- Carries the rear of a heavy magnet sleeve, with a laser tube inside it, above a base.
- Datum: the magnet's axis, and the mount's front face at z = 0, with z running backward.
- Magnet: 63.5 mm outside, 100 mm long. It passes right through and ends at z 24.
- Base: two machined pads 59.5 mm below the axis. M4 screws come up through them at x ±31.75, z 11.
- A circuit board stands upright 39.4 mm left of the axis. Two standoffs, 6 mm long with M3 studs, meet the mount at z 11, 24 mm above and below the axis.
- High-voltage leads pass underneath: keep x ±20 free from 40 mm below the axis down.
- A supply block begins 2 mm in front of the datum face.
- Case walls: 49 mm to the right, 43 mm above.
- Load: 100 N in any direction in a bump. Up to 60 °C.
- 2,000 a year.

The magnet must be held on its axis with a free passage below it, which gives a ring on two legs. A356, gravity die cast, forms this in one piece with 2° of draft; 1.2 mm of stock is left for the bore, the soles and the rear face.

The bore is machined to 63.6 mm, which leaves a film of adhesive 0.05 mm thick round the magnet. Over a depth of 16 mm the bond has about 3,190 mm², so 100 N gives only 0.03 MPa. The ring's section is thinnest at its sides and top, about 2.6 mm at the rear face. The least wall is local: the tap drills for the standoffs, 8 mm deep, end 2.3 mm from the bore.

The legs start 22 mm from the axis and spread to 38 mm at the soles, clear of the leads inside and the board outside. Each sole has an M4 thread 9 mm deep, so no screw head needs room above the base.

On the left, two 12 mm spot faces at x 33.4 mm seat the 6 mm standoffs and put the board at 39.4 mm. Their M3 threads are 7 mm deep.

CAD program (build123d, mm):

```python
"""Rear mount."""

import math
from build123d import *

CASE_LOW = 11.4
BEAM_Z = 79.5
DRAFT = 1
PAD_H = 8.6
PAD_Z = CASE_LOW + PAD_H
MOUNT_X = 31.75
MOUNT_YS = (50, 144)
BLIND_THREAD = 6
TUBE_Y = sum(MOUNT_YS) / 2
MAGNET_Z = -60
MAGNET_L = 100
SEAT_D, SEAT_DEEP, BED_D = 63.6, 4, 41
MOUNT_W, MOUNT_T, MOUNT_DROP, MOUNT_STOCK, MOUNT_THREAD = 70, 16, BEAM_Z - PAD_Z, 1.2, 9
MOUNT_FACE = MAGNET_Z + MAGNET_L - SEAT_DEEP
MOUNT_SCREW = MOUNT_YS[1] - TUBE_Y - MOUNT_FACE
SPOT_X = 33.4
SPOT_D = 12
STANDOFF_YS = (24, -24)
STANDOFF_THREAD = 7
STANDOFF_SINK = 3.5
NOSE_D, NOSE_L, NOSE_BORE = 40, 36, 20
FLANGE_PCD = 31
FLANGE_SCREWS = [(FLANGE_PCD / 2 * math.sin(math.tau * i / 3), FLANGE_PCD / 2 * math.cos(math.tau * i / 3)) for i in range(3)]
PITCH = {2.5: 0.45, 3: 0.5, 4: 0.7}
UP, DOWN = (Align.CENTER, Align.CENTER, Align.MIN), (Align.CENTER, Align.CENTER, Align.MAX)
CUT = Mode.SUBTRACT


def peg(d, root, tip, draft=DRAFT, mode=Mode.ADD):
    """A drafted boss or cored hole, d across at its root."""
    radii = (d / 2, d / 2 - abs(tip - root) * math.tan(math.radians(draft)))
    with Locations((0, 0, min(root, tip))):
        Cone(*(radii if tip > root else radii[::-1]), abs(tip - root), align=UP, mode=mode)


def blend(builder, z, r=0.5):
    """Rounds the edges that the last feature left at a height."""
    fillet(builder.edges(Select.LAST).filter_by_position(Axis.Z, z - 0.01, z + 0.01), r)


def tapped(d, depth):
    """A blind thread, with its tap drill two pitches deeper."""
    Cylinder(d / 2, depth, align=DOWN, mode=CUT)
    Cylinder((d - PITCH[d]) / 2, depth + 2 * PITCH[d], align=DOWN, mode=CUT)


def mount_casting(nose):
    half, sole = MOUNT_W / 2, -MOUNT_DROP - MOUNT_STOCK
    side = [(25.5, sole), (38, sole), (38, -50), (half, -44), (half, half)]
    with BuildPart() as mount:
        with BuildSketch() as outline:
            right = [(22, -33.5 if nose else -36), (22, -48)] + side
            Polygon(*right, *[(-x, y) for x, y in right[::-1]], align=None)
            fillet(outline.vertices().filter_by_position(Axis.Y, -51, -30), 3)
            fillet(outline.vertices().group_by(Axis.Y)[-1], 10)
        extrude(amount=MOUNT_T if nose else MOUNT_T + MOUNT_STOCK, taper=2)
        if nose:
            peg(BED_D + 9, MOUNT_T, MOUNT_T + 10, 42)
            peg(NOSE_D, MOUNT_T, NOSE_L + MOUNT_STOCK, 2)
            peg(SEAT_D - 2 * MOUNT_STOCK, 0, SEAT_DEEP - MOUNT_STOCK, 2, CUT)
            blend(mount, SEAT_DEEP - MOUNT_STOCK, 1.5)
            peg(BED_D, 0, MOUNT_T, 2, CUT)
            blend(mount, MOUNT_T, 1.5)
        else:
            peg(SEAT_D - 2 * MOUNT_STOCK, 0, MOUNT_T + MOUNT_STOCK, 2, CUT)
    return mount.part


nose = False

side = 1 if nose else -1  # toward the control board
with BuildPart() as mount:
    add(mount_casting(nose))
    split(bisect_by=Plane.XZ.offset(MOUNT_DROP), keep=Keep.BOTTOM)
    split(bisect_by=Plane.XY.offset(NOSE_L if nose else MOUNT_T), keep=Keep.BOTTOM)
    Cylinder(SEAT_D / 2, SEAT_DEEP if nose else MOUNT_T, align=UP, mode=CUT)
    with Locations(*[Location((x, -MOUNT_DROP, MOUNT_SCREW), (90, 0, 0)) for x in (-MOUNT_X, MOUNT_X)]):
        tapped(4, MOUNT_THREAD)
    with Locations(*[Location((side * SPOT_X, y, MOUNT_SCREW), (0, 90 * side, 0)) for y in STANDOFF_YS]):
        Cylinder(SPOT_D / 2, 2, align=UP, mode=CUT)
        tapped(3, STANDOFF_THREAD)
        CounterSinkHole(1.5, STANDOFF_SINK / 2, 1, 90)
    if nose:
        Hole(NOSE_BORE / 2)
        with Locations(*[(x, y, NOSE_L) for x, y in FLANGE_SCREWS]):
            tapped(3, BLIND_THREAD)

result = mount.part
```
